- Covers the right front edge of a lift column, beside a slot in which a carriage plate travels.
- Datum: top of the base leg; x forward from the column's back, y outward from its middle, z up.
- Carriage plate: 5 thick, centred on y 179.5, moves up and down with people near. The slot must stay under 8 wide in all; a front panel bounds its other side. A pile strip is glued along this side.
- Side skins: inner face at y 274, M4 screws at x 150, z 41, 165, 203, 403, 618, 783, 1107.
- Top beam: front face at x 171, M4 nut at y 230, z 1173.
- Base gusset: reaches x 156 and y 273.5, up to z 30; behind x 142 it rises to z 135.
- The slot ends at z 1137.
- Load: knocks. Indoors, wiped. 100 a year.

The slot sets the inner edge. A raw sheet edge beside a moving plate would cut, so the 1.2 mm 5052 sheet turns back into a 12 mm lip. Its face is at y 183.4: 1.4 mm off the plate, which runs in the middle of a 7.8 mm slot. The lip also gives the pile strip its bed.

From there the front runs out to y 274 and folds back to x 142 as a flange under the side skins. Seven 5.4 mm holes in the flange hold clinch nuts, since the sheet is too thin to tap. One 5 mm hole at the top takes the screw into the beam.

The piece is 1,183 mm long, in one length. The flange is cut away up to z 34 and x 162 to clear the gusset, and the lip is cut off where the slot ends. Laser cutting and two folds do it all; then it is anodised.

CAD program (CadQuery, mm):

```python
"""Right front corner. Here z counts from the floor, so the leg's top is at z 113, and outward is -y."""

import cadquery as cq

CLINCH_HOLE = 5.4
HALF = 274
LEG_TOP = 113
FRONT = 171
GUSSET_FRONT = 153
GUSSET_TOE_TOP = 143
POST = 60
POST_IN = HALF - POST
BLOCK_H = 30
SHIM_T = 2
SKIN = 1.2
FOLD = 1.5
COVER_HOLE = 5  # for M4, with room for the welded base's tolerance
CORNER_FLANGE = 142
LIP = 12
LIP_TOP = 1250
PANEL_TOP = 1296
SLOT_W = 7.8
CHEEK_T = 5
CHEEK_OUT = POST_IN - BLOCK_H - SHIM_T
CHEEK_Y = CHEEK_OUT - CHEEK_T / 2

CORNER_SCREWS = [(150, z) for z in (154, 278, 316, 516, 731, 896, 1220)]
PANEL_SCREW = (-230, PANEL_TOP - 10)

face, slot = FRONT + SKIN, CHEEK_Y + SLOT_W / 2

# the bent sheet: lip, front and side flange
part = (
    cq.Workplane("XY", origin=(0, 0, LEG_TOP))
    .polyline([
        (face - LIP, -slot),
        (face, -slot),
        (face, -HALF),
        (CORNER_FLANGE, -HALF),
        (CORNER_FLANGE, -HALF + SKIN),
        (FRONT, -HALF + SKIN),
        (FRONT, -slot - SKIN),
        (face - LIP, -slot - SKIN),
    ])
    .close()
    .extrude(PANEL_TOP - LEG_TOP)
)
part = part.edges("|Z").filter(lambda e: abs(e.Center().x - FRONT) < 0.01).fillet(FOLD)
part = part.edges("|Z").filter(lambda e: abs(e.Center().x - face) < 0.01).fillet(FOLD + SKIN)

# the lip ends below the panel's top
part = part.cut(
    cq.Workplane("XY", origin=(face - LIP, -slot - 4, LIP_TOP))
    .box(LIP, 5, PANEL_TOP - LIP_TOP, centered=False)
)

# clears the gusset
part = part.cut(
    cq.Workplane("XY", origin=(0, -HALF, 0))
    .box(GUSSET_FRONT + 9, SKIN, GUSSET_TOE_TOP + 4, centered=False)
    .edges("|Y")
    .fillet(2)
)

part = (
    part.copyWorkplane(cq.Workplane("XZ", origin=(0, -HALF, 0)))
    .pushPoints(CORNER_SCREWS)
    .hole(CLINCH_HOLE, 5)
    .copyWorkplane(cq.Workplane("YZ", origin=(face, 0, 0)))
    .pushPoints([PANEL_SCREW])
    .hole(COVER_HOLE, SKIN)
)

result = part
```
